- Clamps the foot of a rubber post to a flat plastic lid. Four such posts carry the floating shell of a robot mower.
- Datum: the post's axis; z = 0 on the lid.
- Post: foot 22 mm across and 3 thick. Above it the rubber is 15 across and narrows to a waist. The post's head moves 6 mm to any side.
- Two 2.9 mm thread-forming screws with 5.5 mm heads, 16 mm either side of the axis.
- Pulling the shell off for service takes about 60 N at a post.
- Rain, sun under the shell's edge, constant small movement.
- 80,000 a year.

Rubber holds best when it is squeezed, so the recess for the 3 mm foot is only 2.5 mm deep. Tightened down on the lid, the cap presses the foot by 0.5 mm, and the screws stop on plastic and not on rubber.

The opening above is 17 mm across. That leaves a ledge of 2.5 mm over the foot's rim, which takes the 60 N pull, and 1 mm of air round the rubber so that it can lean without chafing.

The round body is about 26 mm across and 5 high. Two ears, 8 wide and 3.5 thick, reach out to the screws. PA6-GF30 keeps them stiff, since a soft ear would bend up and let the foot go. The outer walls lean by 2°, and the piece has no undercut, so a plain two-plate mould with its parting on the lid's face makes it.

A round seat 6.5 mm across about each screw's axis is cut into the body, from the ear's top upward. A 5.5 mm head reaches in to 16 − 2.75 = 13.25 mm from the axis, and at the ears' top the plain body's wall would stand at 13.25 mm too, so a head would scrape it and might not sit flat. The seat takes the wall back to 16 − 3.25 = 12.75 mm, which gives the head 0.5 mm of air, and it opens upward, so it adds no undercut.

The part in CadQuery (millimetres):

```python
"""Post cap."""

import math
import cadquery as cq

SMALL = 2.9  # thread-forming screws
CLEAR = {SMALL: 3.3}


def tan(degrees):
    return math.tan(math.radians(degrees))


def peg(d, root, tip, draft=1.0):
    """A round boss or core pin, d across at its tip and wider toward its root."""
    height = abs(tip - root)
    wide, narrow = d / 2 + height * tan(draft), d / 2
    low, high = (wide, narrow) if tip > root else (narrow, wide)
    return cq.Workplane(obj=cq.Solid.makeCone(low, high, height, cq.Vector(0, 0, min(root, tip))))


POST_SCREWS = 16
POST_FOOT = 11
POST_CAP_T = 5
POST_EAR = 3.5
POST_SEAT = 6.5  # room for a screw's head beside the round body

ears = (
    cq.Workplane("XY")
    .placeSketch(cq.Sketch().rect(2 * (POST_SCREWS + 4), 8).vertices().fillet(3.9))
    .extrude(POST_EAR, taper=2)
)

cap = (
    peg(2 * POST_FOOT + 4.4, 0, POST_CAP_T, 2)
    .union(ears)
    .cut(peg(2 * POST_FOOT - 0.2, 0, 2.5, 2))
    .cut(peg(17, POST_CAP_T, 2.5, 2))
)

for x in (POST_SCREWS, -POST_SCREWS):
    cap = cap.cut(peg(CLEAR[SMALL], 0, POST_CAP_T).translate((x, 0, 0)))
    cap = cap.cut(peg(POST_SEAT, POST_CAP_T, POST_EAR, 2).translate((x, 0, 0)))

result = cap
```
